A fixed axle is wanted for the bottom rollers of a crawler that works in sludge. Measure everything from the roller's middle.

The roller turns on two 6004 bearings (20 × 42 × 12 mm) whose inner rings stand 30 mm apart. Each needs holding from outside by a standard 20 mm shaft circlip. Beyond that, from 28.5 to 37.5 mm, the hardened sleeve of a mud seal is pressed on a 20 mm seat.

The axle hangs under two rails, each 20 mm wide and centred 50 mm out. Their undersides lie 7 mm above the axle's axis and have one vertical M8 thread each. The beam is 120 mm wide inside. One roller may carry 2.2 kN when the robot crosses a stone. 360 a year.

C45 bar, turned in two collet chuckings, since nearly everything here is a diameter. Between the bearings the axle is 25 mm thick, and its two shoulders set the rings 30 mm apart. The journals are 20.01 mm for a light press, with 19 mm circlip grooves just outside them.

Bending peaks at the bearings: 1,100 N × 29 mm over 785 mm³ is 41 MPa. In the groove it is about 38 MPa, so plain C45 has ample margin.

Each end is milled to two flats 14 mm apart. The upper one seats on the rail 7 mm above the axis, and the lower gives the screw head a flat face. A 9 mm hole through each pair takes the M8 screw, which also stops the axle turning. At 118 mm long it clears the beam by 1 mm each side.

The model, in CadQuery:

```python
"""Roller axle. It lies along z, from the roller's middle; x points up, to the rails."""

import cadquery as cq

PLATE = 5
CLEAR = {3: 3.4, 4: 4.5, 5: 5.5, 6: 6.6, 8: 9, 10: 11, 12: 13.5, 14: 15.5, 16: 17.5}  # clearance holes, ISO 273
CLIPS = {20: (19, 4), 25: (23.9, 4.4)}  # DIN 471: groove diameter, height of the lugs
CLIP_SLOT = 1.3
JOURNAL_PRESS = 0.01
BEAM_W = 130
BEAM_IN = BEAM_W - 2 * PLATE
WHEEL_BEARING = (20, 42, 12)
BEARING_GAP = 30
ROLLER_AXLE_L = 118
AXLE_FLATS = 14
RAIL_W = 20
RAIL_X = (BEAM_IN - RAIL_W) / 2


def wheel_axle(length):
    d, groove = WHEEL_BEARING[0], BEARING_GAP / 2 + WHEEL_BEARING[2]
    r, r_clip, r_journal = d / 2, CLIPS[d][0] / 2, (d + JOURNAL_PRESS) / 2
    # (radius, z) corners from the middle to the chamfered end
    upper = [
        (25 / 2, BEARING_GAP / 2),
        (r_journal, BEARING_GAP / 2),
        (r_journal, groove),
        (r_clip, groove),
        (r_clip, groove + CLIP_SLOT),
        (r, groove + CLIP_SLOT),
        (r, length / 2 - 0.5),
        (r - 0.5, length / 2),
        (0, length / 2),
    ]
    lower = [(x, -z) for x, z in reversed(upper)]
    return cq.Workplane("XZ").polyline(lower + upper).close().revolve(360, (0, 0, 0), (0, 1, 0))


flats = (
    cq.Workplane("XZ")
    .rarray(AXLE_FLATS + 10, 2 * RAIL_X, 2, 2)
    .rect(10, RAIL_W + 1)
    .extrude(15, both=True)
)
holes = (
    cq.Workplane("YZ")
    .pushPoints([(0, -RAIL_X), (0, RAIL_X)])
    .circle(CLEAR[8] / 2)
    .extrude(15, both=True)
)

result = wheel_axle(ROLLER_AXLE_L).cut(flats).cut(holes)
```
